Each track's reducer hangs in the 5 mm chassis wall and needs a firm anchorage there. All sizes are from the reducer's axis.

Its body, 130 mm across, passes outward through a 132 mm hole in the wall. Its flange, 196 mm across and 14 mm thick, lies against the wall's inner face, with four 11 mm holes on a 168 mm circle. The wall has matching 11 mm holes. Screws can only be turned from inside the chassis, because the running gear covers the outer face. Where the track wraps the sprocket, its inner edge runs 16 mm outside the wall's outer face and comes within 91 mm of the axis.

The reducer reacts up to 400 N·m. The track pulls across its shaft with 3.9 kN, 121 mm outboard of the flange face. Mud and water reach the outside. 300 a year, two on each machine.

The 5 mm wall would hold little more than three turns of an M10 thread, and nobody can hold a nut outside. So a ring is welded to the wall's outer face and takes the threads.

It is laser-cut from 12 mm S235, then drilled and tapped with four M10 holes on the 168 mm circle. An M10 x 30 screw passes 14 mm of flange and 5 mm of wall and still has 11 mm of thread in the ring. The ring's rim lies beside the track's edge, and 12 mm of thickness leaves 4 mm between them, so the ring can't be made much thicker.

The track's pull makes 3.9 kN x 121 mm, about 470 N·m. Over the 168 mm circle that is 2.8 kN on one screw, a light load for M10.

The 130.6 mm bore leaves 0.3 mm a side round the reducer and centres it better than the wall's own hole. The 202 mm outside backs the whole flange and leaves 12 mm of steel outside each thread.

CAD program (CadQuery, mm):

```python
"""Drive ring."""

import cadquery as cq

CUT_PLAY = 0.6
REDUCER_D = 130
REDUCER_FLANGE = (196, 14)
REDUCER_PCD = 168
DRIVE_RING_T = 12

result = (
    cq.Workplane("XY")
    .circle((REDUCER_FLANGE[0] + 6) / 2)
    .circle((REDUCER_D + CUT_PLAY) / 2)
    .extrude(DRIVE_RING_T)
    .faces(">Z")
    .workplane(origin=(0, 0, DRIVE_RING_T))
    .polarArray(REDUCER_PCD / 2, 0, 360, 4)
    .hole(10)
)
```
